Seven crosspieces stiffen the load deck of a lifting vehicle. Please design one that serves all seven places.

The deck is an 8 mm steel plate, 2,438 long and 1,640 wide; take its underside as z = 0 and its middle as x = y = 0. Two steel box girders, 100 wide and 80 deep, run lengthwise under it, with their inner faces at y = -411 and 411. The crosspieces join them at x = 0 and at 363, 727 and 1,090 to each side. The plate comes in two halves that meet at x = 0, and both need a seat there.

5,000 kg are spread evenly over the deck. The lift's tubes pass below, so keep above z = -120. Under the ends of the crosspiece at x = 727, the lowered lift's roller axles reach up to z = -98, so keep above -95 there. The deck is painted as one unit and works indoors. That makes 280 a year.

Between the girders a crosspiece carries a strip of deck 363 wide. 49 kN over 2,438 x 1,640 is 12.3 kPa, or 4.5 N/mm of rib. Over 822 that gives 4.5 x 822² / 8 = 380 N m.

I take rectangular hollow section 80 x 40 with a 3 mm wall, in S355, and saw it square to 822 so that it butts against both girders. Its section modulus is about 13,400 mm³, so the stress is 28 MPa, and the middle sags by about 0.2 mm.

The depth of 80 equals the girders', so the undersides are level and stay 40 clear of the limit, and 15 clear of the one over the roller axles. The width of 40 gives each half of the deck plate about 15 of flat to rest on at the joint. The closed section also resists twisting when a load stands to one side of it. It needs no holes or machining.

CAD program (FreeCAD, mm):

```python
"""Deck rib, drawn along x about its own middle. In the deck it lies along y, with its middle 40 below the plate's underside."""

import FreeCAD as App
import Part
from FreeCAD import Vector

GIRDER_W = 100
GIRDER_H = 80
RIB_W = 40
RIB_WALL = 3
BOSS_L = 40
SPACER_T = 3
INNER_Y = 438  # outer face of the lift's inner arms, from the deck's middle; the girders' place follows from it
OUTER_Y = INNER_Y + SPACER_T + BOSS_L
GIRDER_Y = OUTER_Y - BOSS_L / 2
length = 2 * GIRDER_Y - GIRDER_W
width = RIB_W
wall = RIB_WALL
height = GIRDER_H


def rounded_bar(w, h, r):
    """Bar along x about the origin, with its four long edges rounded."""
    bar = Part.makeBox(length, w, h, Vector(-length / 2, -w / 2, -h / 2))
    long_edges = [e for e in bar.Edges if e.BoundBox.XLength > length / 2]
    return bar.makeFillet(r, long_edges)


outside = rounded_bar(width, height, 1.5 * wall)
inside = rounded_bar(width - 2 * wall, height - 2 * wall, 0.5 * wall)
tube = outside.cut(inside)

result = tube
Part.show(result)
```
